A contactor (0.55 kg, 92 mm tall) and a fuse holder must hang in a generator with their terminals toward the removable bottom cover. Measure x from the left wall's inner face, y from the chassis rear and z from its underside, in mm. The wall offers M4 studs at y 261 and 387, z 84. The contactor's centre is at x 72, y 308, with fixings 92 along y by 34; the fuse holder's is at x 90, y 416, with fixings 74 apart along y and a body 84 x 25. The cold plate's underside is at z 111, the bottom cover's inside at z 2, and a DC supply starts at x 108. A smaller supply on the wall fills y 400.5 to 499.5, x 0 to 30, up to z 108. Tightening a terminal pushes up with 100 N, the farthest at x 96, y 438. 600 a year are required.

The contactor is 92 mm tall and there are 109 mm between the cold plate and the bottom cover. Hanging it from a deck whose underside is at 104 mm leaves 10 mm below it for a cover to close and 4 mm above the deck.

The shelf is an angle, laser cut and bent from 5052-H32, with one flange down the wall. The worst load is a screwdriver's 100 N on the fuse holder, 42 mm along its tongue. In 3 mm sheet that gives 100 × 42 / (28 × 3² / 6) = 100 MPa; in 2 mm it would be 225 MPa, beyond yield.

The full-width deck stops at 396 mm, 4.5 mm before the small supply on the wall. The fuse holder reaches further forward, so a 28 mm wide tongue carries it past that supply. The deck's free edge stays 4 mm from the DC supply.

Six holes take pressed-in studs, so both devices go on from below with nuts.

The model, in CadQuery:

```python
"""Mains shelf, in its place in the generator. Here x = 0 is the chassis's middle; the left wall's inner face is at x = -210."""

import cadquery as cq

CLEAR = {3: 3.4, 4: 4.5, 5: 5.5, 6: 6.6}
PRESS_HOLE = {"Clinch nut M3": 4.2, "Clinch nut M4": 5.4, "Clinch nut M5": 6.4, "Standoff": 4.2, "Switch stud": 3, "Stud": 4,
              "Earth stud": 6}
WIDTH, T = 424, 2
WALL = WIDTH / 2 - T
MAINS_SHELF_Y, MAINS_SHELF_Z, MAINS_SHELF_T, MAINS_SHELF_EDGE = (252, 396), 104, 3, -106
CONTACTOR, FUSES = (-138, 308), (-120, 416)
CONTACTOR_HOLES, FUSE_HOLES = (92, 34), 74

t, (rear, front), (fuse_x, fuse_y) = MAINS_SHELF_T, MAINS_SHELF_Y, FUSES
x, z = -WALL, MAINS_SHELF_Z + t
middle = (rear + front) / 2

# Sheet bent down along the side wall, inside radius one thickness
shelf = (
    cq.Workplane("XZ", origin=(0, front, 0))
    .polyline([
        (x, z - t / 2 - 32), (x, z), (MAINS_SHELF_EDGE, z),
        (MAINS_SHELF_EDGE, z - t), (x + t, z - t), (x + t, z - t / 2 - 32),
    ])
    .close()
    .extrude(front - rear)
)
shelf = shelf.edges(cq.selectors.NearestToPointSelector((x, middle, z))).fillet(2 * t)
shelf = shelf.edges(cq.selectors.NearestToPointSelector((x + t, middle, z - t))).fillet(t)

# Tongue above the fuse holder, for its front stud
tongue = (
    cq.Workplane("XY", origin=(fuse_x, front, MAINS_SHELF_Z))
    .box(2 * (MAINS_SHELF_EDGE - fuse_x), fuse_y + 45 - front, t, centered=(True, False, False))
)
shelf = shelf.union(tongue)

# Clearance holes in the side flange for the wall's studs
shelf = (
    shelf.copyWorkplane(cq.Workplane("YZ", origin=(-WALL, middle, MAINS_SHELF_Z - 20)))
    .pushPoints([(y, 0) for y in (-63, 63)])
    .circle(CLEAR[4] / 2)
    .cutBlind(t)
)

# Press holes for the studs of the contactor and the fuses
shelf = (
    shelf.copyWorkplane(cq.Workplane("XY", origin=(*CONTACTOR, MAINS_SHELF_Z)))
    .rarray(CONTACTOR_HOLES[1], CONTACTOR_HOLES[0], 2, 2)
    .circle(PRESS_HOLE["Stud"] / 2)
    .cutBlind(t)
)
shelf = (
    shelf.copyWorkplane(cq.Workplane("XY", origin=(*FUSES, MAINS_SHELF_Z)))
    .pushPoints([(0, -FUSE_HOLES / 2), (0, FUSE_HOLES / 2)])
    .circle(PRESS_HOLE["Stud"] / 2)
    .cutBlind(t)
)

result = shelf
```
